Please draw the lid for the exhaust filter canister of our floor scrubber. Owners lift it off to change the cartridge, so it should be light and easy to wipe, with nothing that traps dust.

The canister's flange is 166 mm across, with a 134 mm opening. It has six M4 threads, evenly spaced on a 154 mm circle. A soft foam ring, as wide as the flange's face, lies between flange and lid. The cartridge has foam ends and stands up to the lid's underside, so that must be flat.

Pressure inside can reach 14 kPa, which pushes up with 200 N. The air is damp. The quantity is 300 a year.

A flat disc does all of this: it presses the foam ring and the cartridge's end in one plane, and wipes clean. I make it 166 mm across, so it covers the whole foam ring.

The screws are 77 mm apart, and between them the lid must not lift off the foam. In 3 mm aluminium the pressure alone bends it with about 11 MPa (1.24 x 0.014 x 77² / 3²), far below what the sheet can take, and it stays flat enough for soft foam.

The six holes are 4.5 mm, so the lid drops over the threads without fiddling. Aluminium 5052 resists damp air uncoated, and at this size the lid weighs under 200 g.

It is cut by laser from sheet, with no bends. The laser leaves sharp edges, and owners lift and wipe the lid by hand, so its rim and holes are then deburred on both faces.

The model, in CadQuery:

```python
"""Dust lid."""

import cadquery as cq

CLEAR = {3: 3.4, 4: 4.5, 5: 5.5, 6: 6.6, 8: 9}  # clearance holes
DUST_D = 140

lug_hole = CLEAR[4]
thickness = 3

result = (
    cq.Workplane("XY")
    .circle(DUST_D / 2 + 13)
    .extrude(thickness)
    .polarArray((DUST_D + 14) / 2, 30, 360, 6)
    .circle(lug_hole / 2)
    .cutThruAll()
)
```
